Inductive switches end the travel of two axes on a small gantry, 12 mm before the bumpers. This part moves with the axis and trips them.

- It is fixed to the back of an aluminium plate that has two counterbored 4.5 mm holes, 14 mm apart. M4 screws stand 5 mm out of the plate's back.
- From the point midway between the screws, the part must reach 40 mm one way and 24 mm the other, along the line of the screws. On one axis both ends trip a switch.
- The switches' faces are 8 mm from the plate's back. Their rated range is 5 mm, and nothing may touch them.
- A guide block's edge runs 9 mm to one side of the screws' line.
- Speed up to 150 mm/s, in mortar dust.
- 20 a year.

Inductive switches see steel best, and the part carries no load, so it is a strip of S235, laser-cut and zinc-plated against rust.

It is 5 mm thick. That leaves 3 mm to the switch, inside its 5 mm range, with room for dust and play. It also gives the M4 screws a full 5 mm of thread in the flag itself. They end flush with its back, so there are no nuts to strike the switch.

The width of 14 mm puts its edge 7 from the screws' line, 2 clear of the guide block. The ends lie 40 and 24 mm from the middle of the screws, as the switches need, and have 2 mm corner radii. One shape thus serves both axes.

CAD program (FreeCAD, mm):

```python
"""Short flag."""

import FreeCAD as App
import Part
from FreeCAD import Vector

SIDES = (-1, 1)

FLAG_WIDTH = 14
FLAG_T = 5
FLAG_SCREWS = 14
SHORT_FLAG = (-40, 24)
FLAG_TAPS = [Vector(s * FLAG_SCREWS / 2, 0, 0) for s in SIDES]

start, end = SHORT_FLAG

plate = Part.makeBox(end - start, FLAG_WIDTH, FLAG_T, Vector(start, -FLAG_WIDTH / 2, 0))
corners = [e for e in plate.Edges if e.BoundBox.ZLength > FLAG_T / 2]
plate = plate.makeFillet(2, corners)

holes = [Part.makeCylinder(4 / 2, FLAG_T, at) for at in FLAG_TAPS]

result = plate.cut(holes)
Part.show(result)
```
